- Front lens of a drone's searchlight. It turns a spreading cone of white light into a narrow beam.
- At the spot setting, light reaches it as if from a point 54 mm behind, on its axis.
- It sits in a 37.5 mm round hole in a black front plate 1.5 mm thick. It is fitted from behind and bonded to the plate's rear face.
- Nothing may stand in front of the plate.
- Behind the plate it may be 41.5 mm across and 3 mm deep; screw bosses lie just outside that.
- Sunlight, drizzle, -10 to 50 °C. No load beyond handling.
- Wanted: 1,000 a year, as light as possible.

A plain convex lens of this width and focus would be thick and heavy, so the curve is folded into 22 rings, each 0.85 mm wide. The whole lens is then 2.6 mm thick.

Acrylic is clear, stands sunlight and copies fine prisms well when moulded. The prisms are diamond-turned into the mould's cavity. Each slope is worked out for the ray through the middle of its ring, with a refractive index of 1.49, so that the ray leaves parallel to the axis. The fall is reckoned over the prism's own width, less the 0.02 mm by which each step leans for draft; reckoned over the whole ring, it would make the slopes about 2% steeper, which turns the ray inward by half a degree at most. The four innermost rings, 3% of the lens's area, fall only 0.013, 0.040, 0.066 and 0.092 mm, from the middle outward; with a fall of 0.1 mm they would be too steep, and the first would throw its light 3° inward. The outermost prism falls about 0.6 mm across its width.

The optical part is 37.2 mm across, with 0.15 mm of play all round in the hole. Its crests stay 0.1 mm below the plate's front, where they are less easily scratched. Behind the plate, a flat rim 41 mm across and 1.2 mm thick gives a bonding land about 1.75 mm wide.

CAD program (CadQuery, mm):

```python
"""Fresnel lens. Its origin is in the rim's face that lies on the face plate, and z points forward."""

from math import atan2, sin, sqrt
import cadquery as cq

COVER_PLAY = 0.15
FACE_T = 1.5
LAMP_D = 37.5
LENS_RIM_D = 41
LENS_RIM = 1.2
LENS_RINGS = 22
LENS_FOCUS = 54
STEP_LEAN = 0.02  # draft of the steps between the prisms

radius, crest = LAMP_D / 2 - COVER_PLAY, FACE_T - 0.1
pitch = radius / LENS_RINGS
facets = []
for ring in range(LENS_RINGS):
    ray = atan2((ring + 0.5) * pitch, LENS_FOCUS)
    slope = sin(ray) / (sqrt(1.49 ** 2 - sin(ray) ** 2) - 1)  # the prism that bends this ray parallel, in acrylic
    facets += [(ring * pitch, crest), ((ring + 1) * pitch - STEP_LEAN, crest - slope * (pitch - STEP_LEAN))]

lens = (
    cq.Workplane("XZ")
    .polyline([*facets, (radius, 0), (LENS_RIM_D / 2, 0), (LENS_RIM_D / 2, -LENS_RIM), (0, -LENS_RIM)])
    .close()
    .revolve(360, (0, 0), (0, 1))
)

result = lens
```
